- Closes the filler of a 19 litre crop-spray tank on a drone; opened at every refill, with gloves on.
- Datum: the neck's shoulder, z up.
- Neck: 99 mm across, top at z = 32 with its outer edge rounded by 3.2 mm, opening 83 mm. Its external thread is 104 mm over the crest, 6 mm pitch, one and a half turns from z = 17.6. Its foot is 104 mm across up to z = 13, and narrows to 99 mm at z = 15.5.
- A tether ring lies round the neck's foot up to z = 13. Its 3 mm cord runs to the middle of the cap's roof.
- Flat rubber seal, 84 × 100.6 × 2 mm, between cap and neck top.
- Two duckbill vents with 9.4 mm flanges let air in as the pump draws about 3 L/min, and keep liquid from slopping out.
- Pesticides, fertiliser, sun.
- 400 a year.

Polypropylene stands up to the chemicals and moulds cheaply. Sun makes the plain grade brittle, so it must be a black, UV-stabilised one. A moulded thread would need an unscrewing core, which 400 caps a year would hardly repay. So the cap is moulded plain and its groove is cut on a lathe.

The bore narrows to 100.2 mm, at least 0.6 mm clear of the neck all round, so grit does not jam it. The thread still overlaps by about 1.75 mm a side. About 2 mm of wall remains behind the groove.

The roof lies 1.6 mm above the neck's top, which squeezes the 2 mm seal by 0.4 mm. The skirt ends at z = 14, 1 mm above the tether ring.

Eight pairs of ribs bring the cap to 122 mm across, for a gloved hand. Four hollow knobs stand on the roof. Two of them are drilled 2.5 mm through and house the vents.

The knobs stand at x = ±26, y = ±24, so that their 9 mm hollows end 39.9 mm from the axis, 2.1 mm inside the seal's bore. At x = ±32, y = ±30 the hollows would reach from 39.4 to 48.4 mm, right across the neck's flat top (41.5 to 46.3 mm); nothing would press the seal down there, and the cap could leak.

A bare roof would have nothing to hold the tether's cord. So an eye stands in its middle, 10 mm long, 4 mm thick and 8 mm high. A long drill, which reaches in over the rim between the knobs, makes a 3.5 mm hole across it; the 3 mm cord goes through and is knotted behind.

The part in build123d (millimetres):

```python
"""Filler cap."""

import math
from build123d import *

def sin(angle):
    return math.sin(math.radians(angle))


def tan(angle):
    return math.tan(math.radians(angle))


UP, DOWN = (0, 0, 1), (0, 0, -1)


def rounded(points):
    """The face inside corners (x, y) or (x, y, radius)."""
    if sum(a[0] * b[1] - a[1] * b[0] for a, b in zip(points, [*points[1:], points[0]])) < 0:
        points = points[::-1]
    corners, turns, edges = [Vector(p[0], p[1]) for p in points], [], []
    for k, corner in enumerate(corners):
        radius = points[k][2] if len(points[k]) > 2 else 0
        back, on = (corners[k - 1] - corner).normalized(), (corners[(k + 1) % len(corners)] - corner).normalized()
        half = back.get_angle(on) / 2
        reach = radius / tan(half)
        turns.append((corner + back * reach, corner + (back + on).normalized() * (radius / sin(half) - radius), corner + on * reach) if radius else (corner,))
    for this, following in zip(turns, turns[1:] + turns[:1]):
        if len(this) > 1:
            edges.append(Edge.make_three_point_arc(*this))
        if (this[-1] - following[0]).length > 1e-5:
            edges.append(Edge.make_line(this[-1], following[0]))
    return Face(Wire(edges))


def sketch(points, plane=Plane.XY, inset=0):
    with BuildSketch(plane) as drawn:
        add(rounded(points))
        if inset:
            offset(amount=-inset, kind=Kind.INTERSECTION)
    return drawn.sketch


def turn(profile, mode=Mode.ADD):
    """Revolves a (radius, z) profile about Z."""
    revolve(sketch(profile, Plane.XZ), Axis.Z, mode=mode)


def rod(at, way, d, length, mode=Mode.ADD, end_d=None):
    """A round boss or hole from that place; with end_d it is tapered."""
    plane = Plane(Vector(at), z_dir=Vector(way))
    add(Solid.make_cone(d / 2, end_d / 2, length, plane) if end_d else Solid.make_cylinder(d / 2, length, plane), mode=mode)


DRAFT = 1
FILLER_THREAD, FILLER_PITCH, FILLER_STEP, FILLER_TOP = 104, 6, 13, 32  # a coarse thread 104 x 6, moulded on the neck and cut in the cap
RIB_DEPTH, RIB_CREST, RIB_FLANK, RIB_START, RIB_HALF_TURNS = 2.5, 1.4, 20, 17.6, 3  # the thread's rib
NECK_R = FILLER_THREAD / 2 - RIB_DEPTH


def thread_rib(root, crest, z, width=RIB_CREST, half_turns=RIB_HALF_TURNS):
    """The neck's rib, or the cap's groove, between two radii, from height z upward."""
    sunk = root - 0.5
    foot = width / 2 + (crest - sunk) * tan(RIB_FLANK)
    section = [(sunk, z - foot), (crest, z - width / 2), (crest, z + width / 2), (sunk, z + foot)]
    with BuildPart() as half_turn:
        sweep(sketch(section, Plane.XZ), Edge.make_helix(FILLER_PITCH, FILLER_PITCH / 2, root, (0, 0, z)), is_frenet=True)
    return [Pos(0, 0, k * FILLER_PITCH / 2) * Rot(0, 0, 180 * k) * half_turn.part for k in range(half_turns)]


CAP_PLAY, CAP_GROOVE, CAP_GROOVE_RISE = 0.6, 2, 0.45  # round the neck's thread; the groove's floor; its lower flank bears under the neck's rib
CAP_BORE, CAP_GROOVE_R, CAP_LEAD_IN = NECK_R + CAP_PLAY, FILLER_THREAD / 2 + CAP_PLAY, 1.8  # the lead-in clears the taper above the neck's foot
FILLER_SEAL = (84, 2 * CAP_BORE + 0.4, 2)  # bore, outside and thickness
CAP_D, CAP_LOW, CAP_ROOF, CAP_GRIPS = 113, FILLER_STEP + 1, FILLER_TOP + 1.6, 8
CAP_KNOBS, CAP_VENT_ROOF, CAP_GRIP_RIBS = [(26, -24), (-26, 24), (26, 24), (-26, -24)], CAP_ROOF + 5.5, 6.5  # the knobs' hollows end inside the seal's bore
CAP_VENTS = CAP_KNOBS[:2]
CAP_EYE, CAP_EYE_H, CAP_EYE_HOLE = (4, 10), 8, 3.5  # for the tether's cord: thickness and length, height, and hole
CAP_RELIEF, CAP_RELIEF_R = (26, CAP_ROOF - FILLER_SEAL[2]), CAP_GROOVE_R + 0.1  # the thread runs out at a chamfer, below the seal's seat
moulded = False

r, top = CAP_D / 2, CAP_ROOF + 3
with BuildPart() as cap:
    turn([(0, CAP_LOW), (r - 1.5, CAP_LOW), (r - 1.9, top, 3), (0, top)])
    with BuildSketch(Plane.XY.offset(CAP_LOW)):
        with PolarLocations(r + 0.5, CAP_GRIPS):
            with GridLocations(0, CAP_GRIP_RIBS, 1, 2):
                RectangleRounded(8, 3.4, 1.2)
    extrude(amount=top - CAP_LOW - 3, taper=DRAFT)
    for x, y in CAP_KNOBS:
        rod((x, y, top), UP, 15, 5, end_d=12)
        rod((x, y, CAP_ROOF), UP, 9, CAP_VENT_ROOF - CAP_ROOF, Mode.SUBTRACT, 8.8)
    for x, y in CAP_VENTS:
        rod((x, y, top + 5), DOWN, 2.5, 3, Mode.SUBTRACT)
    with BuildSketch(Plane.XY.offset(top)):
        RectangleRounded(*CAP_EYE, 1)
    extrude(amount=CAP_EYE_H, taper=DRAFT)
    turn([(0, CAP_LOW), (CAP_RELIEF_R, CAP_LOW), (CAP_BORE + 0.2, CAP_LOW + CAP_LEAD_IN), (CAP_BORE, CAP_ROOF), (0, CAP_ROOF)], Mode.SUBTRACT)
    if not moulded:
        rod((-CAP_EYE[0], 0, top + CAP_EYE_H / 2), (1, 0, 0), CAP_EYE_HOLE, 2 * CAP_EYE[0], Mode.SUBTRACT)
        low = CAP_RELIEF[0] - (CAP_RELIEF_R - CAP_BORE)
        turn([(CAP_BORE, low), *((CAP_RELIEF_R, z) for z in CAP_RELIEF), (CAP_BORE, CAP_RELIEF[1])], Mode.SUBTRACT)
        add(thread_rib(CAP_BORE, CAP_GROOVE_R, RIB_START + CAP_GROOVE_RISE - FILLER_PITCH, CAP_GROOVE, RIB_HALF_TURNS + 2), mode=Mode.SUBTRACT)

result = cap.part
```
